Please design the right-hand support of a quadcopter's flight camera. Use the right nose post's axis as datum, with heights from the deck.

The post is 5 mm in diameter and stands between two plates 30 mm apart. The camera's side face is 1.95 mm inboard of the axis. It has two M2 threads: the pivot, 14 mm aft and 14.7 mm up, and another 5.5 mm below it when the camera is level. The camera's body is 20.1 mm square, with corners rounded by 2 mm, and reaches 5 mm ahead of the pivot. Its 14.4 mm lens reaches 18 mm ahead, with its side 4.8 mm inboard of the axis. The pilot sets the tilt between level and 45° nose-up, and it must stay there. M2 × 6 screws with spring washers are to be used.

The camera weighs 8 g and pulls with about 0.5 N in hard turns. Crashes hit it head-on. Outboard, a propeller passes 11.6 mm from the axis. One a craft, 500 a year.

A head-on crash should fold the mount, not break the camera, and 0.5 N in flight is little to hold. That points to TPU, injection moulded with 0.6° of draft.

A sleeve of 8.5 mm slides over the post and clears the lens by 0.55 mm. Its bore is 5.2 mm at the top and widens with the draft to 5.8 mm at the foot. Three flats round a 4.9 mm circle grip the post by hand force; they run straight, without draft, and the soft part is pushed off the core. It is 29.7 mm long, so the plates clamp the post and not the soft part. The front of the sleeve is cut away on a slope above 14.8 mm.

A 3 mm wall lies against the camera's side and leaves the screws about 2.5 mm of thread. It has a 2.4 mm pivot hole and a curved slot of 5.5 mm radius. The slot's ends stop the second screw at level and at 45°, and tightening both screws holds any angle between. The wall's rear corners are rounded by 4 mm.

The part in build123d (millimetres):

```python
"""Right cheek."""

from math import degrees, radians, tan
from build123d import *

FOOT_H = 5
ARM_T = 5
DECK_T = 2.5
STANDOFF_L = 30
ARM_Z = FOOT_H
DECK_Z = ARM_Z + ARM_T
BAY_Z = DECK_Z + DECK_T
M2_CLEAR = 2.4
NOSE_POST = (12, -82.5)
STANDOFF_D = 5
SOFT_GRIP = 0.1
DRAFT = 0.6  # degrees, on the round part of the bore; the flats are straight
LEAD_IN = 0.3
CAMERA_W = 20.1
PIVOT_Y = -68.5
PIVOT_Z = 27.2
TILT_MOST = 45
SLOT_RADIUS = 5.5
SLEEVE_D, CHEEK_T, CHEEK_LIP, CHEEK_SLOPE = 8.5, 3, 14.8, 61
SLEEVE_BORE, SLEEVE_FLATS = 5.2, STANDOFF_D - SOFT_GRIP
SLEEVE_L = STANDOFF_L - 0.3  # the plates bear on the standoffs, not on the sleeves
CHEEK_PROFILE = [(0, 0, 0), (10, 0, 2), (21, 5.5, 4), (21, 19, 4), (9, SLEEVE_L, 2), (0, SLEEVE_L, 0)]
MID = (Align.CENTER, Align.CENTER, Align.MIN)


def outline(corners, plane=Plane.XY):
    """A face through corners (x, y, radius)."""
    with BuildSketch(plane) as sketch:
        with BuildLine():
            Polyline([c[:2] for c in corners], close=True)
        make_face()
        for x, y, r in corners:
            if r:
                fillet(sketch.vertices().sort_by_distance((x, y, 0))[0], r)
    return sketch.sketch


def drafted(length):
    return length * tan(radians(DRAFT))


def sleeve_core():
    """The room in a sleeve: a drafted bore with three flats, one of them aft, and a lead-in below."""
    mouth = SLEEVE_BORE / 2 + drafted(STANDOFF_L)
    with BuildPart() as core:
        Cone(mouth, SLEEVE_BORE / 2, STANDOFF_L, align=MID)
        with BuildSketch():
            RegularPolygon(SLEEVE_FLATS / 2, 3, major_radius=False, rotation=30, align=Align.NONE)
        extrude(amount=STANDOFF_L, mode=Mode.INTERSECT)
        Cone(mouth + LEAD_IN, SLEEVE_FLATS / 2 - 0.1, 1.5, align=MID)
    return core.part


def make_left_cheek():
    """About the nose standoff's axis, on the deck."""
    inner = CAMERA_W / 2 - NOSE_POST[0]
    pivot = (PIVOT_Y - NOSE_POST[1], PIVOT_Z - BAY_Z)
    play = degrees((M2_CLEAR - 2) / 2 / SLOT_RADIUS)
    with BuildPart() as cheek:
        Cylinder(SLEEVE_D / 2, SLEEVE_L, align=MID)
        extrude(outline(CHEEK_PROFILE, Plane.YZ.offset(inner)), CHEEK_T, dir=(1, 0, 0))
        split(bisect_by=Plane((0, -SLEEVE_D / 2, CHEEK_LIP)).rotated((CHEEK_SLOPE, 0, 0)), keep=Keep.BOTTOM)
        add(sleeve_core(), mode=Mode.SUBTRACT)
        with BuildSketch(Plane.YZ.offset(inner)):
            with Locations(pivot):
                Circle(M2_CLEAR / 2)
            with BuildLine():
                swing = CenterArc(pivot, SLOT_RADIUS, 270 - TILT_MOST + play, TILT_MOST - 2 * play, mode=Mode.PRIVATE)
            SlotArc(swing, M2_CLEAR)
        extrude(amount=CHEEK_T, mode=Mode.SUBTRACT)
    return cheek.part


with BuildPart() as cheek:
    add(mirror(make_left_cheek(), Plane.YZ, mode=Mode.PRIVATE))

result = cheek.part
```
